An outdoor robot has a monitor on the rear of its mast, under a sheet-metal sunshade. Design the crosspiece that carries the shade. Heights are from the ground.
- Mast: 30 mm square, with a slot down its rear face that takes an M6 nut at 807 mm.
- Monitor: 292 mm wide, centred on the mast, lower edge at 824 mm.
- Shade: about 0.2 kg. Its side walls are 296 mm apart inside, each 1.5 mm thick with one 9 mm hole at 807 mm, 15 mm behind the mast's rear face.
- The shade must come off with a hand tool, and the monitor must stay put meanwhile.
- Rain, sun and kerb shocks of 2.4 g.
- Quantity: one a year.

The shade weighs little, so what counts is a straight bar with a thread in each end. A 296 mm length of 30 x 30 mm slotted profile gives that: its 6.8 mm core is tapped M8 at both ends, 22 mm deep, and the shade's walls fit over it without a gap.

At 30 mm deep, its axis lies 15 mm behind the mast, on the shade's holes. Its top is at 822 mm, 2 mm under the monitor.

One M6 screw through the middle holds it to the mast. The hole is 6.6 mm, and on the outer side it opens to 10.5 mm through the slot's lips, so the head bears on the slot's floor and not on the thin lips. The compromise is that only friction keeps the bar level on that single screw. A hard knock on one end of the shade can turn it, and it must then be straightened.

CAD program (CadQuery, mm):

```python
"""Monitor bar.

The origin is the bar's middle, 807 mm above the ground and 15 mm behind the mast's rear face; x runs along the bar, +y points to the rear and z up.
"""

import cadquery as cq

PROFILE, SLOT, SLOT_LIP, SLOT_DEPTH, SLOT_WIDE, SLOT_FLOOR, CORE_D = 30, 8.2, 2.2, 8, 16.5, 11, 6.8  # stock slot 8 profile, whose core takes M8
END_TAP = 22
HALF = PROFILE / 2
MONITOR = (292, 18, 134)
CLEAR = {3: 3.4, 4: 4.5, 5: 5.5, 6: 6.6, 8: 9}
MONITOR_HALF = MONITOR[0] / 2 + 2


def profile(length):
    """The slotted profile along x, centred on the origin."""
    root = HALF - SLOT_DEPTH
    half = [(HALF, SLOT / 2), (HALF - SLOT_LIP, SLOT / 2), (HALF - SLOT_LIP, SLOT_WIDE / 2), (root + (SLOT_WIDE - SLOT_FLOOR) / 2, SLOT_WIDE / 2), (root, SLOT_FLOOR / 2)]
    side = [(x, -y) for x, y in half] + half[::-1]
    slot = cq.Workplane("YZ").polyline(side).close().extrude(length / 2, both=True)
    body = cq.Workplane("YZ").rect(PROFILE, PROFILE).extrude(length / 2, both=True).edges("|X").fillet(2)
    for angle in (0, 90, 180, 270):
        body = body.cut(slot.rotate((0, 0, 0), (1, 0, 0), angle))
    return body.cut(cq.Workplane("YZ").circle(CORE_D / 2).extrude(length / 2, both=True))


def sunk(at):
    """An M6 screw across a profile, its head let through the lips onto the slot's floor."""
    face = cq.Workplane("XZ", origin=at)
    shank = face.circle(CLEAR[6] / 2).extrude(PROFILE + 1)
    head = face.circle(10.5 / 2).extrude(SLOT_LIP + 0.8)
    return shank.union(head)


bar = profile(2 * MONITOR_HALF).cut(sunk((0, HALF, 0)))

# M8 threads in the core's ends
for end, depth in ((-MONITOR_HALF, END_TAP), (MONITOR_HALF, -END_TAP)):
    bar = bar.cut(cq.Workplane("YZ", origin=(end, 0, 0)).circle(8 / 2).extrude(depth))

result = bar
```
